This panel closes the right side of a mobile robot near the floor. We need 300 a year. Measure from the floor under the robot's centre, nose toward -y, right toward -x, in mm.

Two caster wheels, 125 in diameter, sweep 91 round their swivels at (-202.5, -270) and (-192, 340). A scanner's lid, 94 across, hangs at (-218, 402); the scanner looks out level from z 179 upward, along the whole side.

Three screw blocks, bonded inside the panel, stand on the chassis plate at z 158. Their screws come up through the plate at x -264 and y -110, 150 and 330, and the blocks reach 16 further out to the panel. Two steel stays at y -100 and 140 back it against kicks; their faces lie at x -284 at z 60 and x -279 at z 150. The rear panel ends at x -200.

Keep within 300 of the centreline and 40 clear of the floor. Shoes and trolleys hit it, and it is wiped with disinfectant.

The scanner decides the top: a level ledge at 178 mm, 1 mm under its view. The panel is vacuum formed from 4 mm ABS and painted, with 3 degrees of draft and a 10 mm round along the upper edge.

Its outside lies 290 mm from the centreline at the lower edge, 50 mm above the floor. A wall down to that edge would clear the rear caster by only about 2.5 mm. The front caster reaches 293 mm, so the panel is cut away there up to 140 mm, and only a band runs on round the bow.

Kicks push the wall about 1.5 mm before it meets the stays, so it needs no ribs there. At the rear caster, 200 mm behind the nearest stay, a full wall fails: some 30 N on the lower edge closes the 2.5 mm, and a kick drives the wall onto a wheel that is turned out. So the wall behind y 240 is cut away up to 140 mm too, leaving a band as at the front, 15 mm above the wheel. The wheel's sweep begins at y 249, so the wall's new end can give under a kick without meeting it.

The ledge is about 29 mm wide and stiffens the edge. A bay of 51 mm radius passes the scanner's lid with 4 mm of air. The rear end stops at x -202, a 2 mm seam to its neighbour.

CAD program (build123d, mm):

```python
"""Right skirt."""

from math import cos, radians, sin, tan
from build123d import *

HALF_LENGTH = 465
HALF_WIDTH = 290
WALL, DRAFT = 4, 3  # all covers are vacuum formed over raised tools
RIM_Z = 218  # lower rim of shell and enclosure
SCANNER_OPTICS, SCAN_MARGIN = (12, 50), 1  # a scanner's waist with its window, over its underside, and its room to skirts and rim
SKIRT_TOP = RIM_Z - (SCANNER_OPTICS[1] - SCANNER_OPTICS[0]) - 2 * SCAN_MARGIN  # a level ledge that both scanners look over
SKIRT_Z, SKIRT_EDGE_R, LEDGE = 50, 10, 36
SKIRT_BOW_Y, SKIRT_BOW_R, SKIRT_END, SKIRT_CORNER_R = -200, 210, 35, 25  # the side skirts end so many degrees round the bow
SKIRT_JOINT_X, SKIRT_GAP = 200, 2  # seams of the rear skirt
ARCH_Y, ARCH_Z, ARCH_R = -192, 140, 22
REAR_ARCH_Y = 240  # the wall ends ahead of the rear caster's sweep
SCANNER_X = 218
SCANNER_Y = 402
SCANNER_D = 94


def slope(degrees):
    return tan(radians(degrees))


def rounded(corners):
    """A face through corners (u, v) or (u, v, radius)."""
    face = Face(Wire.make_polygon([c[:2] for c in corners]))
    for u, v, *radius in corners:
        if radius and radius[0]:
            face = face.fillet_2d(radius[0], [face.vertices().sort_by_distance((u, v, 0))[0]])
    return face if face.normal_at().Z > 0 else -face


def both_sides(half):
    """A whole outline from the corners of its +x half."""
    return half + [(-u, *rest) for u, *rest in reversed(half)]


def discs(d, places=((0, 0),), plane=Plane.XY):
    """A sketch of circles, for holes and bosses."""
    with BuildSketch(plane) as sketch:
        with Locations(*places):
            Circle(d / 2)
    return sketch.sketch


def level(z):
    """Sketch plane with x and y at a height; it faces up."""
    return Plane.XY.offset(z)


CUT = Mode.SUBTRACT


def drafted(plan, z0, z1, edge_r, inset):
    """A drafted block with a rounded top edge. plan is its outline at z0; it runs on 20 lower, as trimming stock."""
    with BuildPart() as block:
        with BuildSketch(level(z0 - 20)):
            add(plan)
            offset(amount=20 * slope(DRAFT) - inset)
        extrude(amount=z1 - inset - z0 + 20, taper=DRAFT)
        if edge_r:
            fillet(block.edges().group_by(Axis.Z)[-1], edge_r - inset)
    return block.part


def skirt_plan(inset=0):
    x, y = HALF_WIDTH - inset, HALF_LENGTH - inset
    bow, corner = SKIRT_BOW_Y - SKIRT_BOW_R + inset, max(SKIRT_CORNER_R - inset, 8)
    return rounded([(-x, bow, SKIRT_BOW_R - inset), (x, bow, SKIRT_BOW_R - inset), (x, y, corner), (-x, y, corner)])


def skirt_body(inset):
    return drafted(skirt_plan(), SKIRT_Z, SKIRT_TOP, SKIRT_EDGE_R, inset)


def ledge_opening():
    """What is trimmed from the skirts' top, with the bay of the rear scanner."""
    return (skirt_plan(LEDGE) + discs(SCANNER_D + 8, [(-SCANNER_X, SCANNER_Y)])).faces()[0]


def arch_opening():
    """The arch in which a front caster swivels, seen from the side."""
    return rounded([(ARCH_Y + 4, 20), (ARCH_Y - 14, ARCH_Z, ARCH_R), (-500, ARCH_Z), (-500, 20)])


def rear_arch_opening():
    """The arch in which the rear caster swivels, seen from the side; no stay backs a wall there."""
    return rounded([(500, 20), (500, ARCH_Z), (REAR_ARCH_Y + 14, ARCH_Z, ARCH_R), (REAR_ARCH_Y - 4, 20)])


def skirt_end(r):
    """A point of the left skirt's front end, which is square to its wall, at r from the bow's centre."""
    return HALF_WIDTH - SKIRT_BOW_R + r * cos(radians(SKIRT_END)), SKIRT_BOW_Y - r * sin(radians(SKIRT_END))


x0 = -2 * HALF_WIDTH
x1 = -SKIRT_JOINT_X - SKIRT_GAP

outside, room = skirt_body(0), skirt_body(WALL)
with BuildPart() as ring:
    add(outside)
    add(room, mode=CUT)
    extrude(ledge_opening(), 300, dir=(0, 0, 1), mode=CUT)
    extrude(Plane.YZ * arch_opening(), 400, both=True, mode=CUT)
    extrude(Plane.YZ * rear_arch_opening(), 400, both=True, mode=CUT)
    extrude(rounded(both_sides([skirt_end(0), skirt_end(500)])), 300, mode=CUT)
    extrude(level(SKIRT_Z) * rounded([(x0, 500), (x0, 0), (x0 / 1.5, -400), (x1 / 1.5, -400), (x1, 0), (x1, 500)]), 300, mode=Mode.INTERSECT)

result = ring.part
```
